Inside a torque wrench's handle, one part carries the hand's pull to the tube and houses the batteries. Here x runs back from the grip's front face and z up from the axis.

- Tube: 25.5 mm bore, 52 deep, mouth at x = -14.
- Grip: fits over a 26 mm diameter and pulls sideways with 720 N at x = 187.5.
- Three AA cells in line, in a carrier up to 20.9 wide, slide in from behind and end at x = 238.
- A circuit board, 21 wide, lies at z = 9 from x = 27.5 to 135.5. Its plugs hang down to z = 4.8.
- The lower shell's key, 14.8 across and 7.2 along x at the surface, enters from below at x = 23.5.
- Two bosses of the upper shell, 4.4 across at the tip, reach down to z = 1 at x = 23.5, y = ±3.6, and take the screws that come up through the key.
- End cap: M22 × 1 plug, 8 long, with a 20 × 1.5 ring, seating at x = 248.
- The cells' return current flows through this part to an M2 screw below, at x = 70.
- 3,000 a year.

Strength, a cell housing and a return conductor in one piece point to a steel tube. I use 42CrMo4, 26 × 2.5 mm, hardened and nickelled. The 21 mm bore passes the carrier.

At the tube's mouth the moment is 720 N × 0.2015 m = 145 N·m, which is only about 165 MPa. The window is the harder place. It is milled away above z = 7 from x = 16 to 140, to make room for the upper shell's bosses, the board and its plugs. The open section twists under a sideways pull, and I estimate 550 to 640 MPa there, against about 1,100 at yield. Its corners have a 5 mm radius.

The front seat is ground to 25.53 mm for a light press. A slot of 15.2 × 7.6 mm underneath takes the shell's key. At the rear, a 23 mm mouth behind the thread gives the ring its seat.

The part in CadQuery (millimetres):

```python
"""Core."""

import cadquery as cq

SLIP = 0.03
LEAD_IN = 0.4
TUBE_END = 924
CORE_SEAT = 25.5
CORE_LAP = 50
CORE_D = 26
CORE_ID = 21
HANDLE_X = 938
HANDLE_L = 248
FRONT_SCREWS = [(23.5, 3.6), (23.5, -3.6)]
WINDOW_X, WINDOW_END, WINDOW_Z, WINDOW_R, SLOT_L, SLOT_W, EARTH_X, EARTH_Z = 16, 140, 7, 5, 15.2, 7.6, 70, -CORE_D / 2
CAP_THREAD = 22
THREAD_L = 8
MOUTH_D = 23
MOUTH_L = 2.8

step, r, seat, bore = TUBE_END - HANDLE_X, CORE_D / 2, (CORE_SEAT + SLIP) / 2, CORE_ID / 2
front, thread, mouth = step - CORE_LAP, HANDLE_L - THREAD_L - 2, MOUTH_D / 2

core = (
    cq.Workplane("XZ")
    .polyline([(front, bore), (front, seat - 0.5), (front + 2, seat), (step, seat), (step, r), (HANDLE_L, r), (HANDLE_L, mouth + LEAD_IN), (HANDLE_L - 0.6, mouth),
               (HANDLE_L - MOUTH_L, mouth), (HANDLE_L - MOUTH_L, CAP_THREAD / 2), (thread, CAP_THREAD / 2), (thread, bore)])
    .close()
    .revolve(360, (0, 0, 0), (1, 0, 0))
)

window = (
    cq.Workplane("XZ")
    .polyline([(WINDOW_X, 20), (WINDOW_X, WINDOW_Z), (WINDOW_END, WINDOW_Z), (WINDOW_END, 20)])
    .close()
    .extrude(50, both=True)
    .edges("|Y")
    .edges("<Z")
    .fillet(WINDOW_R)
)
slot = cq.Workplane("XY", origin=(FRONT_SCREWS[0][0], 0, 0)).slot2D(SLOT_L, SLOT_W, 90).extrude(-CORE_D)
# M2, for the return lead's tag
earth = cq.Workplane("XY", origin=(EARTH_X, 0, EARTH_Z)).circle(1).extrude(4)

result = core.cut(window).cut(slot).cut(earth)
```
